At each end of an instrument beam, a pointer has to touch the still water surface from below when the beam is at its rest height, so that an operator can see whether the beam is level. It is held in a brass block by a horizontal M8 hole, 10 mm deep, with a 4 mm lock nut against the block's face; the surface lies 35 mm above the hole's axis, and a 20 mm round stem breaks the surface 21 mm behind that face. The pointer should stand well clear of the water drawn up by the stem, it carries no load, and two are needed a year in fresh water.

The pointer leaves the block horizontally and must end vertically, so one bent rod does the whole job. I use 8 mm stainless rod, which takes the M8 thread directly and stays bright in fresh water.

The thread enters the block by 10 mm and continues 6 mm outside it, enough for the 4 mm lock nut. The nut fixes the hook with its tip upright.

The upright part stands 42 mm from the block's face. That leaves 49 mm of open water between hook and stem. Its tip is 35 mm above the thread's axis, exactly at the surface. The rod's plain flat end, 8 mm across, would disturb the surface over its whole width and give no sharp moment of touch. So this end has a 60 degree cone, 6.5 mm long, that leaves a flat of 0.5 mm at the full height of 35 mm. At the surface itself, 53 mm of open water lie between this flat and the stem.

The bend has a 12 mm radius on the rod's centre line, or 8 mm inside, equal to the rod's diameter.

The part in FreeCAD (millimetres):

```python
"""Gauge hook."""

import FreeCAD as App
import Part
from FreeCAD import Vector

WATER = 4500  # depth of the tank
TOP = WATER + 215  # top of the tower that carries the beam, from the tank's floor
SLOT_AT = 15
BEAM_Z = TOP - 260
HOOK_D = 8
HOOK_OUT = 42
HOOK_R = 12
HOOK_THREAD = 10
HOOK_DOWN = 5
HOOK_UP = WATER - BEAM_Z - SLOT_AT + HOOK_DOWN
HOOK_POINT = 6.5  # length of the 60 degree cone at the tip
HOOK_FLAT = 0.5  # diameter that the cone leaves at the surface


def make_gauge_hook():
    """Its tip meets the still surface when the beam is at home."""
    bend_x = HOOK_OUT - HOOK_R
    shank = Part.makeCylinder(HOOK_D / 2, HOOK_THREAD + bend_x, Vector(-HOOK_THREAD, 0, 0), Vector(1, 0, 0))
    circle = Part.Circle(Vector(bend_x, 0, 0), Vector(1, 0, 0), HOOK_D / 2)
    section = Part.Face(Part.Wire(circle.toShape()))
    bend = section.revolve(Vector(bend_x, 0, HOOK_R), Vector(0, -1, 0), 90)
    upright = Part.makeCylinder(HOOK_D / 2, HOOK_UP - HOOK_POINT - HOOK_R, Vector(HOOK_OUT, 0, HOOK_R))
    tip = Part.makeCone(HOOK_D / 2, HOOK_FLAT / 2, HOOK_POINT, Vector(HOOK_OUT, 0, HOOK_UP - HOOK_POINT))
    return shank.multiFuse([bend, upright, tip]).removeSplitter()


result = make_gauge_hook()
Part.show(result)
```
